- Lifting arm of a drop spectrophotometer: it brings the upper measuring face onto the drop, always in the same place.
- Datum: the hinge axis, 6 mm above the head plate; y forward, z up, arm closed.
- Hinge: 5 mm pins with 7 mm collars from both sides, between lugs 29.6 mm apart. The collars bear on the arm at x -14 and x +13.4, which leaves 0.6 mm for a wave washer at the +x bearing. The plate is sunk 2.3 mm under the hinge. Opens 100°, then rests on the plate's sunk floor.
- At y 89: the measuring face's 18 mm disc, its back at z +2, with an M5 stud 8 mm long, to be centred by 0.25 mm.
- At y 51: lands on a stop at z -4.5, held by a 6 x 3 mm magnet behind a 1 mm cap.
- At y 0: a 3.17 x 10 mm fibre ferrule, facing down at z -4.6, above a fixed one 0.4 mm away. A swab must reach both when open.
- A fibre arches from ferrule to stud, under a cover held by two 2.2 mm screws from below, at x 4, y 16 and x -4, y 72.
- Pull: 20 N at y 64. Wiped with bleach. 3,000 yearly.

The arm must be stiff and light, with bosses at several heights, and only its bores and seats need accuracy. That suits a die casting in A380, machined where it matters and painted against bleach.

The beam is 18 mm wide and 7 mm high, hollowed from above to a 2.5 mm floor and walls of about 2.75 mm. The hollow saves weight and takes the cover's screw bosses. A 20 N pull at y 64 on the open arm gives 1,280 N mm at the hinge, about 22 MPa in this section.

The knuckle is 28 mm wide and bored in one pass for both pins. A slot 6.6 mm wide clears the fixed ferrule and lets a swab in to the arm's own. The fixed one is a miss: with the arm open, the 4 mm radius left round the hinge axis and the slot's edge behind it leave only 0.9 mm over the fibre and 0.7 mm at the back of the 2 mm face, too little for a swab. Within the slot, the arm must be cut back to y -3, up to z 4. That leaves at least 1.7 mm over the face, enough for a 1.5 mm swab, and 0.5 mm of wall behind the bore, where no pin bears. The heel is angled so that its upper edge lands on the plate at 100°.

Ferrule and magnet sit on machined floors, which set their heights. The stud's hole is 5.5 mm, for the 0.25 mm of centring. A thin skirt round the nose shields the drop from the front.

The model, in CadQuery:

```python
"""Arm."""

import math
import cadquery as cq

REACH = 89
HINGE_Z = 6
RECESS = 2.3
WAVE_H = 0.6
STOP_Y = -38
STOP_D = 10
STOP_H = 1.5
GAP = 1
FACE_Z = 2
FERRULE_L = 10
FERRULE_SEAT = 3.2
LAMP_FACE, COUPLER_GAP, SLOT_R = 1, 0.4, 4  # the fibres meet under the hinge, above any spill on the plate
COUPLER_Z = LAMP_FACE + COUPLER_GAP - HINGE_Z
KNUCKLE_R = 8
KNUCKLE_X = 14
PIN_D = 5
PIN_COLLAR = 7
BEAM_W, BEAM_LOW, BEAM_TOP, NOSE_R, OPEN = 18, 4, 11, 13, 100
ANVIL_T = 2
ANVIL_NOSE = 3
NOSE_FLOOR = 6.5
ANVIL_Z = FACE_Z + GAP - HINGE_Z  # the upper face, in the arm's frame
ANVIL_SEAT = ANVIL_Z + ANVIL_NOSE + ANVIL_T
MAGNET_AT = (0, REACH + STOP_Y)
MAGNET_H = 3
MAGNET_SEAT = 6.05
MAGNET_SINK = 1
HOOD_SCREWS = [(4, 16), (-4, 72)]
ROD_D = 5


def tan(degrees):
    return math.tan(math.radians(degrees))


def block(size_x, size_y, z0, z1, taper, at=(0, 0), radius=0):
    """A block of that size at z0, which narrows toward z1."""
    outline = cq.Sketch().rect(size_x, size_y)
    if radius:
        outline = outline.vertices().fillet(radius).reset()
    plane = cq.Plane(origin=(*at, z0), xDir=(1, 0, 0), normal=(0, 0, math.copysign(1, z1 - z0)))
    return cq.Workplane(plane).placeSketch(outline).extrude(abs(z1 - z0), taper=taper)


def pin(d, z0, z1, at=(0, 0), taper=0):
    """A round of that size at z0, which narrows toward z1."""
    h = abs(z1 - z0)
    base, up = cq.Vector(*at, z0), cq.Vector(0, 0, math.copysign(1, z1 - z0))
    if taper:
        solid = cq.Solid.makeCone(d / 2, d / 2 - h * tan(taper), h, base, up)
    else:
        solid = cq.Solid.makeCylinder(d / 2, h, base, up)
    return cq.Workplane(obj=solid)


def ferrule_seat(z0, z1):
    """A reamed hole whose flat floor sets the ferrule's height."""
    return pin(FERRULE_SEAT, z0, z1 + math.copysign(0.5, z0 - z1)).union(pin(FERRULE_SEAT - 0.2, z0, z1))


def knuckle_slot():
    """Room for the fixed ferrule's nose; with the arm open, a swab reaches the arm's face through it, but not the fixed one."""
    return (
        cq.Workplane("YZ")
        .polyline([(3, -9), (2.7, 0), (-SLOT_R, 0), (-SLOT_R - 0.15, BEAM_LOW), (-11, BEAM_LOW), (-11.5, -9)])
        .close()
        .extrude(4, both=True)
        .cut(cq.Workplane("YZ").circle(SLOT_R).extrude(5, both=True))
        .intersect(block(6.6, 30, -9, BEAM_LOW, taper=2))
    )


def arm_room():
    room = (
        block(BEAM_W - 5.5, REACH, BEAM_TOP, NOSE_FLOOR, 3, (0, REACH / 2 - 4), 2)
        .union(pin(2 * NOSE_R - 5.5, BEAM_TOP, NOSE_FLOOR, (0, REACH), 3))
        .union(pin(5, NOSE_FLOOR, 1.5, MAGNET_AT, 3))
    )
    for at in HOOD_SCREWS:
        room = room.cut(pin(6.5, NOSE_FLOOR, BEAM_TOP, at, 2))
    return room


def arm_casting():
    heel = math.degrees(math.atan((KNUCKLE_R - 0.5 - (HINGE_Z + RECESS + BEAM_TOP * math.cos(math.radians(OPEN))) / math.sin(math.radians(OPEN))) / BEAM_TOP))
    web = (
        cq.Workplane("YZ")
        .polyline([(0, 0), (KNUCKLE_R, 0), (KNUCKLE_R + 1, BEAM_LOW), (0, BEAM_LOW)])
        .close()
        .extrude(BEAM_W / 2, both=True)
    )
    return (
        pin(2 * NOSE_R, BEAM_LOW, -5, (0, REACH), 2)  # shield in front of the drop
        .cut(pin(2 * NOSE_R - 4.5, -5, BEAM_LOW, (0, REACH), 3))
        .cut(block(60, 60, -6, BEAM_LOW, 5, (0, REACH - 25.5)))
        .union(block(BEAM_W, REACH, BEAM_LOW, BEAM_TOP, 2, (0, REACH / 2)))
        .union(pin(2 * NOSE_R, BEAM_LOW, BEAM_TOP, (0, REACH), 2))
        .union(block(BEAM_W + 2.5, 2 * KNUCKLE_R - 1, 0, BEAM_TOP, heel))  # its heel lands on the plate when open
        .union(cq.Workplane("YZ").circle(KNUCKLE_R).extrude(KNUCKLE_X, both=True))
        .union(web)
        .union(pin(STOP_D, BEAM_LOW, STOP_H - HINGE_Z + 0.3, MAGNET_AT, 2))
        .union(pin(12, BEAM_LOW, ANVIL_SEAT - 0.4, (0, REACH), 2))
        .cut(arm_room())
        .cut(knuckle_slot())
    )


foot = STOP_H - HINGE_Z
bore = cq.Workplane("YZ").circle(PIN_D / 2).extrude(KNUCKLE_X, both=True)
sink = cq.Workplane("YZ", origin=(KNUCKLE_X, 0, 0)).circle((PIN_COLLAR + 0.5) / 2).extrude(-WAVE_H)  # for the pin's collar on the wave washer's side

arm = (
    arm_casting()
    .cut(pin(MAGNET_SEAT, foot, foot + MAGNET_SINK + MAGNET_H, MAGNET_AT))
    .cut(ferrule_seat(-KNUCKLE_R, COUPLER_Z + FERRULE_L))
    .cut(pin(2, 0, BEAM_TOP))
    .cut(pin(13, ANVIL_SEAT, 0, (0, REACH)))
    .cut(pin(ROD_D + 0.5, 0, BEAM_TOP, (0, REACH)))  # play to centre the upper pedestal
)
for at in HOOD_SCREWS:
    arm = arm.cut(pin(2.5, BEAM_LOW, BEAM_TOP, at))
arm = arm.cut(bore).cut(sink)

result = arm
```
